A small carriage pushes the sliding rod of a toy scissor lift 42.7 mm along its base. You have its bottom plate, which ties four upright fins together.

Datum is the rod's axis seen from above, on the centre line. The fins are 2.5 sheet at x ±6.25 and ±13.5, running from 12.5 ahead of the rod to 5.5 behind. Each has a foot 10 long and 2.5 deep, centred 3.5 ahead. A back plate, 2.5 thick, stands on your upper face directly behind the fins. That face is 2.7 above the base, and the plate must not drag.

A syringe's thumb disc, 16 in diameter and 1.8 thick, stands upright across the middle, 3.75 ahead of the rod and leaning 2 degrees. With the lift folded its rim dips 0.3 below your upper face. Keep within x ±20. It's pressed together by hand, without glue; 20,000 a year.

With 2.7 above the base, a 2.5 plywood sheet leaves 0.2 of air underneath. The feet are 2.5 deep, so they end flush and don't drag either. It is laser-cut.

Four mortises take the feet. They are 9.75 long, so each foot's ends crush by 0.25 and hold, and 2.7 wide, so a thick sheet doesn't split the narrow webs.

The plate is 33 wide, which leaves 1.65 outside the outer mortises. It is 21 long: the rear edge lies 8 behind the rod, flush with the back plate, and the front edge is 0.5 ahead of the fins.

Between the inner mortises a 7 x 3 slot clears the thumb disc. At 0.3 deep the rim is only about 4.5 wide, so 7 is ample, and it leaves 1.4 of wood to the mortise on each side.

CAD program (build123d, mm):

```python
"""Slider floor."""

from build123d import *

PLY = 2.5
TAB_GRIP = 0.25  # the cut edges crush by this much; 0.05 is left with tab and mortise each 0.1 off
MORTISE_W = PLY + 0.2  # takes a thick sheet without splitting its web
SLIDER_W = 33
SLIDER_L = 21
FIN_L = 18
FIN_REAR = 5.5
FIN_FOOT = 10
INNER_FIN_X, OUTER_FIN_X = 6.25, 13.5
WINDOW_Y = -3.75
DISC_SLOT_L, DISC_SLOT_W = 7, 3  # in the floor, for the thumb disc's rim when the lift is folded
FIN_Y = FIN_REAR - FIN_L / 2

with BuildPart() as floor:
    with BuildSketch():
        with Locations((0, FIN_REAR + PLY - SLIDER_L / 2)):
            Rectangle(SLIDER_W, SLIDER_L)
        with Locations([(side * x, FIN_Y) for x in (INNER_FIN_X, OUTER_FIN_X) for side in (-1, 1)]):
            Rectangle(MORTISE_W, FIN_FOOT - TAB_GRIP, mode=Mode.SUBTRACT)
        with Locations((0, WINDOW_Y)):
            Rectangle(DISC_SLOT_L, DISC_SLOT_W, mode=Mode.SUBTRACT)
    extrude(amount=PLY / 2, both=True)

result = floor.part
```
